Where a 3 mm fibre cord leaves a small metal plug, something must keep it from kinking when it is turned aside at 35 mm radius; the cord itself is rated for 30. Taking the plug's rear face and the cord's axis as datum, the two-part housing offers a hole of 5.2 mm through a 1 mm wall, then a groove 6.1 across and 1.05 long. A crimp sleeve 3.7 across covers the cord from 2.1 inside the face to 6.9 behind it. A pull handle passes 3.6 above the axis, 3.8 to each side, and 2.85 below it from 31 mm back; at most 50 mm of length is free behind the face. Indoor use at up to 70 °C, 200,000 pieces a year.

Stiffness should fall steadily from the plug to the free cord. The boot is a TPE moulding that tapers from 5.6 mm at the rear face to 4.2 at its tip, 40.5 mm back.

Ten pairs of slots, 0.5 mm wide and 2 mm apart, soften the outer half. Each pair is a quarter turn from the last, so the boot bends as easily sideways as up and down. Each pair leaves two webs that carry the pull. All the slots open along the pull of a mould parted on the axis, so two halves and one core pin make the piece.

The bore widens from 3 mm at the tip to 3.7 over the end of the sleeve and 3.9 at the front. That fits the cord and lets the pin draw out.

A lip 6 mm across and 1 mm thick sits in the housing's groove, held when the halves close. The radius at the exit is to be tested.

The part in FreeCAD (millimetres):

```python
"""Boot, about the cord's axis. x = 0 at the plug's nose, 57.5 ahead of its rear face; the cord runs toward -x."""

import FreeCAD as App
import Part
from FreeCAD import Vector

REAR_X = -57.5
CORD_D = 3
BOOT_D, BOOT_MID, BOOT_TIP = 5.6, (-77, 5.4), (-98, 4.2)
BOOT_NECK, BOOT_LIP_D, BOOT_LIP_X = 5.2, 6, (-56.5, -55.5)
SLOTS, SLOT_X, SLOT_PITCH, SLOT_W, SLOT_FLOOR = 10, -95, 2, 0.5, 1.35
STEM_X = (-60.5, -55.4)
SLEEVE_D, SLEEVE_L = 3.7, 9
BOOT_BORE = [(BOOT_TIP[0], CORD_D / 2), (STEM_X[1] - SLEEVE_L - 1, SLEEVE_D / 2), (BOOT_LIP_X[1], SLEEVE_D / 2 + 0.1)]

lip, neck, (x0, x1) = BOOT_LIP_D / 2, BOOT_NECK / 2, BOOT_LIP_X
profile = [
    *BOOT_BORE, (x1, lip), (x0, lip), (x0, neck), (REAR_X, neck), (REAR_X, BOOT_D / 2),
    (BOOT_MID[0], BOOT_MID[1] / 2), (BOOT_TIP[0], BOOT_TIP[1] / 2),
]
wire = Part.makePolygon([Vector(x, r, 0) for x, r in profile + profile[:1]])
boot = Part.Face(wire).revolve(Vector(0, 0, 0), Vector(1, 0, 0), 360)

tip = min(boot.Faces, key=lambda f: f.CenterOfMass.x)
rim = max(tip.Edges, key=lambda e: e.Length)
boot = boot.makeFillet(0.3, [rim])

slots = []
for k in range(SLOTS):  # pairs of slots, each a quarter turn from the last
    slot = Part.makeBox(
        SLOT_W, BOOT_D, BOOT_D,
        Vector(SLOT_X + k * SLOT_PITCH - SLOT_W / 2, -BOOT_D / 2, SLOT_FLOOR),
    )
    for turn in (0, 180):
        slots.append(slot.rotated(Vector(0, 0, 0), Vector(1, 0, 0), 90 * k + turn))

result = boot.cut(slots)
Part.show(result)
```
